- One plank of the load deck on a field robot's track unit; the same piece also builds the unit's cross walls.
- It spans two 3 mm side panels whose inner faces are 244 mm apart. Each panel has four 5.5 mm holes for it, 20 mm apart, on a line 10 mm below the deck's surface.
- Planks follow each other every 80 mm. A foam strip 5 mm wide and 1 mm thick seals each seam, and works when pressed to 0.7 mm.
- Users clamp tools anywhere along it with M5 nuts, in rows 20 mm apart, without drilling.
- Load: 150 kg, at worst all on the middle of one plank.
- Outdoors, in mud and rain. Each plank must come out alone.
- 840 a year.

Clamping anywhere in rows 20 mm apart is what stock T-slot profile does, so the plank is a length of 80 x 20 profile in 6063-T6, sawn to 244 mm. It has four slots on each broad face.

The profile's four 4.2 mm cores are the right size for M5 threads. They are tapped 12 mm deep at both ends and meet the panels' holes, so eight screws hold a plank and no bracket is needed.

One long edge is skimmed by 0.7 mm. That leaves the seam its gap for the foam and takes up the extrusion's tolerance, which would otherwise add up along the deck.

With 1,472 N in the middle of 244 mm, the moment is 90 Nm. The 1.8 mm skins alone, less the slots, give a section modulus of about 1,600 mm³, so the stress is about 55 MPa. Anodising protects it from the weather.

CAD program (build123d, mm):

```python
"""Slat. It stands on end: z runs along the plank from its middle, and its broad faces, either of which can be the deck's surface, are at y = -10 and 10."""

from build123d import *

CLEAR_STUD = 10.5  # hole for an aerial's M10 x 1 neck, cut only if aerial is True
EDGE = 0.5  # lead-in chamfer
POD_W = 250
SHEET = 3
PANEL_OUT = POD_W / 2
PANEL_IN = PANEL_OUT - SHEET
CELL, SLAT_W, DECK_SLATS, CORE_TAP_DEPTH = 20, 80, 11, 12
SKIM = 0.7
DECK_X = [CELL + SLAT_W * (k + 0.5) for k in range(DECK_SLATS)]
CORES = [CELL * (k - 1.5) for k in range(4)]
SLOT6 = dict(cell=20, mouth=6.2, lip=1.8, wide=5.5, deep=3.2, floor=2.6, bottom=6.1, core=4.2, corner=1.5, wall=1.8)
AERIAL_X = 750
AERIAL_V = 85
BAR = 40


def outline(corners, plane=Plane.XY):
    """A polygon through (u, w) or (u, w, corner radius)."""
    area = sum(a[0] * b[1] - a[1] * b[0] for a, b in zip(corners, corners[1:] + corners[:1]))
    with BuildSketch(plane) as sketch:
        Polygon(*[c[:2] for c in (corners if area > 0 else corners[::-1])], align=None)
        for u, w, radius in (c for c in corners if len(c) > 2):
            fillet(sketch.vertices().sort_by_distance((u, w, 0))[0], radius)
    return sketch.sketch


def profile_corners(cells, cell, mouth, lip, wide, deep, floor, bottom, core, corner, wall):
    """Outline, voids and core centres of a T-slot profile that is one cell thick."""
    centres, half = [cell * (k - (cells - 1) / 2) for k in range(cells)], cell / 2
    side = [(-mouth / 2 - EDGE, 0), (-mouth / 2, EDGE), (-mouth / 2, lip), (-wide, lip), (-wide, deep), (-floor, bottom)]
    slot = side + [(-a, d) for a, d in side[::-1]]
    end = centres[-1] + half
    run = [(c + a, d - half) for c in centres for a, d in slot] + [(end, -half, corner)] + [(end - d, a) for a, d in slot] + [(end, half, corner)]
    rib, web = half - wide - wall, half - bottom - floor
    quarter = [(bottom, floor), (rib, half - rib - web), (rib, half - wall)]
    upper = quarter + [(-a, b) for a, b in quarter[::-1]]
    voids = [[(c + half + a, b) for a, b in upper + [(a, -b) for a, b in upper[::-1]]] for c in centres[:-1]]
    if cell == BAR:
        near, far = wide + wall, half - wall
        voids += [[(i * (centres[-1] + a), j * b) for a, b in ((near, near), (far, near), (far, far - 1), (far - 1, far), (near, far))] for i in (-1, 1) for j in (-1, 1)]
    return run + [(-c[0], -c[1], *c[2:]) for c in run], voids, centres


def profile(cells, series):
    corners, voids, centres = profile_corners(cells, **series)
    with BuildSketch() as sketch:
        add(outline(corners))
        for void in voids:
            add(outline(void), mode=Mode.SUBTRACT)
        with Locations([(c, 0) for c in centres]):
            Circle(series["core"] / 2, mode=Mode.SUBTRACT)
    return sketch.sketch


aerial = False

with BuildPart() as slat:
    extrude(profile(4, SLOT6), PANEL_IN, both=True)
    split(bisect_by=Plane.YZ.offset(SKIM - SLAT_W / 2))
    with Locations([(c, 0, end * (PANEL_IN - CORE_TAP_DEPTH / 2)) for c in CORES for end in (-1, 1)]):
        Cylinder(5 / 2, CORE_TAP_DEPTH, mode=Mode.SUBTRACT)
    if aerial:
        with Locations(Location((AERIAL_X - DECK_X[-2], 0, AERIAL_V), (90, 0, 0))):
            Hole(CLEAR_STUD / 2)

result = slat.part
```
